- Holds a cooling fan in the open end of a drone's arm and leads its air to two finned motor controllers.
- Datum: centre of the arm's end face, x outward, z up.
- Arm: square tube, 66 mm bore with R10 corners.
- Fan: 60 × 60 × 25 mm, R5 corners, 57 mm bore, four 3.5 mm tapping screws on a 50 mm square, 7 mm longer than the fan is deep.
- Controllers: 40 mm high about the middle; their bodies start at x = −51 and their fins at x = −53.
- Two 6 mm pins come through the arm's top and bottom at x = −10 and end at z = ±30.5.
- Rivet nuts, 6 mm, stick in from both sides at x = −42, z = 0, to 24.5 mm from the axis. The fan's leads leave there too.
- The arm's end, with the plates above and below it, shows a face 98 mm wide and 83 mm high, to be covered.
- Outdoors, in rain. 180 a year.

One piece has to be a plug, a fan seat, a nozzle and a cover, with cuts from several directions. At 180 a year I sinter it in PA12, which needs no tool and no draft.

The plug is 65.6 mm square, 0.4 mm under the bore, and 49 mm long, so it ends 2 mm short of the controllers. The fan drops in from the front onto a seat at x = −37. That leaves 12 mm behind it, in which the opening narrows from the fan's circle to 40 mm high. Without the nozzle, air would pass above and below the fins.

A 22 mm high slot through both sides of this rear part clears the rivet nuts and lets the leads out. The fan's screws bite into 2.6 mm holes, 9 mm deep. The two pins enter 6.3 mm holes in the walls and hold the duct without screws of its own. A 3 mm bezel, 98 by 83 mm, covers the end.

CAD program (build123d, mm):

```python
"""Nose duct. It holds the fan, and ends in a nozzle that leads the air between the fins of both controllers."""

from build123d import *

ARM_SIDE, ARM_EDGE_R = 70, 12
ARM_WALL = 2
PLATE_T = 6
POD_NOSE = 86
NOSE_HALF = 49
POD_POST_PROUD = 0.5
DOWEL_X = 76
DOWEL_D = 6
BEZEL_T, DUCT_LENGTH, DUCT_SIDE = 3, 49, 65.6
FAN_X = 49
FAN_SIDE = 60
FAN_CORNER_R = 5
FAN_BORE = 57
FAN_SCREW = 25
FAN_LEAD_SLOT = 22
ESC_BODY = (88, 40, 8)
POD_POST_H = ARM_SIDE + 2 * POD_POST_PROUD
MOTOR_Z = POD_POST_H / 2 + PLATE_T


def corners(x, y):
    return [(x, y), (-x, y), (-x, -y), (x, -y)]


seat, fins = Plane.YZ.offset(FAN_X - POD_NOSE), ESC_BODY[1] / 2
with BuildPart() as nozzle:
    with BuildSketch(seat):
        Circle(FAN_BORE / 2)
    extrude(amount=-DUCT_LENGTH)
    with BuildSketch(Plane.XZ):
        Polygon((seat.origin.X, FAN_SIDE / 2), (-DUCT_LENGTH, fins), (-DUCT_LENGTH, -fins), (seat.origin.X, -FAN_SIDE / 2), align=None)
    extrude(amount=FAN_SIDE, both=True, mode=Mode.INTERSECT)
with BuildPart() as duct:
    with BuildSketch(Plane.YZ):
        RectangleRounded(2 * NOSE_HALF, 2 * MOTOR_Z, 4)
    extrude(amount=BEZEL_T)
    with BuildSketch(Plane.YZ):
        RectangleRounded(DUCT_SIDE, DUCT_SIDE, ARM_EDGE_R - ARM_WALL)
    extrude(amount=-DUCT_LENGTH)
    chamfer(duct.faces().sort_by(Axis.X)[0].edges(), 1)
    with BuildSketch(seat):
        RectangleRounded(FAN_SIDE + 0.4, FAN_SIDE + 0.4, FAN_CORNER_R + 0.2)
    extrude(amount=DUCT_LENGTH, mode=Mode.SUBTRACT)
    add(nozzle.part, mode=Mode.SUBTRACT)
    with BuildSketch(seat):  # room for the controllers' rivet nuts and the fan's leads
        Rectangle(2 * DUCT_SIDE, FAN_LEAD_SLOT)
    extrude(amount=-DUCT_LENGTH, mode=Mode.SUBTRACT)
    with Locations(seat), Locations(*corners(FAN_SCREW, FAN_SCREW)):
        Hole(1.3, 9)
    with Locations((DOWEL_X - POD_NOSE, 0)):
        Cylinder(DOWEL_D / 2 + 0.15, ARM_SIDE, mode=Mode.SUBTRACT)

result = duct.part
```
